- Leads outside air along the bottom of a half-round tub, past a cooler's hot side, and keeps it out of the electronics bay above.
- Datum: the tub's axis, at mid-length. Tub: aluminium, 359.5 mm inside radius, 721 mm between its end plates.
- Fans: 80 mm square, 25 mm thick, one inside each end plate, centred 295 mm below the axis. They must come out upwards for service.
- Hatches: over each fan's way out, a 56 x 124 mm plate shuts the duct's roof, on two M4 screws 108 mm apart across the duct.
- Cooler: 110 mm from the middle. It hangs 80 mm below its flange and stands 54 mm above the flange's underside. Body below 96 x 98 mm; four M4 screws on 124 x 100 mm.
- Above: an electronics tray, 160 mm below the axis.
- Rainwater that collects beside the duct must drain into it, but air must not return; bought flap valves fit 10 mm holes.
- Load: the cooler, 0.8 kg. 1,200 a year.

The tub already gives a floor and two ends, so the duct needs only a roof and two sides: one sheet folded into an inverted channel, 140 mm wide and 721 mm long. In 1.5 mm 5052 it can be welded airtight into the aluminium tub.

I set its top 234 mm below the axis. The cooler then has about 45 mm under it for air, and ends 20 mm below the tray. The sides are 118.6 mm high, which brings their feet onto the tub's curve.

The cooler drops through a 102 mm square window. At each end a 40 x 90 mm window lets a fan slide inwards, then rise on edge. The 5.4 mm holes round these openings take clinch nuts, since the sheet is too thin for good M4 threads.

One 10 mm valve hole low in each side drains the tub, though not to the last drop: the valve's 7 mm bore starts 5 mm above the side's foot, so water up to 5 mm deep stays beside the duct until it dries. Laser cutting makes every opening before two plain folds.

CAD program (FreeCAD, mm):

```python
"""Air duct. Outside air runs under this channel from fan to fan; it is welded tight into the tub. Its top is at z = 0."""

from math import sqrt

import FreeCAD as App
import Part
from FreeCAD import Vector

AXIS = 405  # tub's axis above the ground
DRAIN_HOLE = 10
TUB_R = 361
TUB_L = 724
TUB_T = 1.5
TUB_IN = TUB_L / 2 - TUB_T
DUCT_W, DUCT_TOP, DUCT_T, DUCT_DRAIN = 140, 171, 1.5, (250, 61)
DUCT_H = DUCT_TOP - AXIS + sqrt((TUB_R - TUB_T) ** 2 - (DUCT_W / 2) ** 2)  # its sides stand on the tub's skin
COOLER_X, COOLER_WINDOW, COOLER_HOLES = 110, 102, (124, 100)
HATCH_X = 312
HATCH_WINDOW = (40, 90)
HATCH_SCREW_Y = 54
CLINCH_HOLE = 5.4


def corners(width, height, x=0, y=0):
    return [(x + i * width / 2, y + j * height / 2) for i in (-1, 1) for j in (-1, 1)]


def block(width, height, radius):
    """A block along the whole duct, standing at its foot, with its two long top edges rounded."""
    box = Part.makeBox(2 * TUB_IN, width, height, Vector(-TUB_IN, -width / 2, -DUCT_H))
    top = height - DUCT_H
    edges = [e for e in box.Edges if e.BoundBox.XLength > 1 and abs(e.CenterOfMass.z - top) < 0.01]
    return box.makeFillet(radius, edges)


def window(width, height, x):
    """A cutter through the duct's top, with corners of radius 3."""
    box = Part.makeBox(width, height, DUCT_T, Vector(x - width / 2, -height / 2, -DUCT_T))
    return box.makeFillet(3, [e for e in box.Edges if e.BoundBox.ZLength > 1])


COOLER_SCREWS = corners(*COOLER_HOLES, COOLER_X)
HATCH_SCREWS = corners(2 * HATCH_X, 2 * HATCH_SCREW_Y)

# A sheet folded square, with inside radii of one thickness
duct = block(DUCT_W, DUCT_H, 2 * DUCT_T).cut(block(DUCT_W - 2 * DUCT_T, DUCT_H - DUCT_T, DUCT_T))

cutters = [window(COOLER_WINDOW, COOLER_WINDOW, COOLER_X)]
for x, y in COOLER_SCREWS + HATCH_SCREWS:
    cutters.append(Part.makeCylinder(CLINCH_HOLE / 2, DUCT_T, Vector(x, y, -DUCT_T)))
for x in (-HATCH_X, HATCH_X):
    cutters.append(window(*HATCH_WINDOW, x))
for s in (-1, 1):
    mouth = Vector(s * DUCT_DRAIN[0], s * DUCT_W / 2, DUCT_DRAIN[1] - DUCT_TOP)
    cutters.append(Part.makeCylinder(DRAIN_HOLE / 2, DUCT_T, mouth, Vector(0, -s, 0)))

result = duct.cut(cutters).removeSplitter()
Part.show(result)
```
